- Clamps the outer ring of a 6205 bearing (Ø52) in its seat, so that the shaft cannot move along.
- The ring stands 0.2 mm out of the seat. Its flat face begins at Ø44; the seal and turning parts inside that must stay free.
- Fixing: four M4 button-head screws on Ø84, at 90° to each other, with 0.5 mm washers; threads 9 deep.
- Live windings begin 9 mm behind the bearing at the screws' radius. Keep 3 mm of air to them, screw heads included.
- Load: 100 N along the shaft.
- Dry, inside a closed motor, up to 100 °C.
- 20,000 a year.

A flat plate does this job, so it is pierced and blanked from 3 mm S355, tumbled and zinc-plated. No machining follows.

The Ø45 bore overlaps the ring by 3.5 mm all round, yet clears the seal inside Ø44. Tightening the screws takes up the 0.2 mm by which the ring stands out, so the plate presses on the bearing and not just on the seat's edge.

A 74 mm square with 7 mm corners reaches the screws with its corners. A round plate with similar edges would need about Ø98. The holes are Ø4.5.

Plate, washer and button head add up to 3 + 0.5 + 2.2 = 5.7 mm, which leaves 3.3 mm to the windings.

The model, in build123d:

```python
"""Keeper plate."""

from math import cos, radians, sin
from build123d import *

CLEARANCE = {2.5: 2.9, 3: 3.4, 4: 4.5, 6: 6.6}
KEEPER_W = 74
KEEPER_CORNER = 7
KEEPER_T = 3
KEEPER_BORE = 45
KEEPER_PCD = 84


def polar(r, angle):
    return r * cos(radians(angle)), r * sin(radians(angle))


QUARTERS = (0, 90, 180, 270)
KEEPER_HOLES = [polar(KEEPER_PCD / 2, a + 45) for a in QUARTERS]

with BuildPart() as keeper:
    with BuildSketch():
        RectangleRounded(KEEPER_W, KEEPER_W, KEEPER_CORNER)
    extrude(amount=KEEPER_T)
    Hole(KEEPER_BORE / 2)
    with Locations(*KEEPER_HOLES):
        Hole(CLEARANCE[4] / 2)

result = keeper.part
```
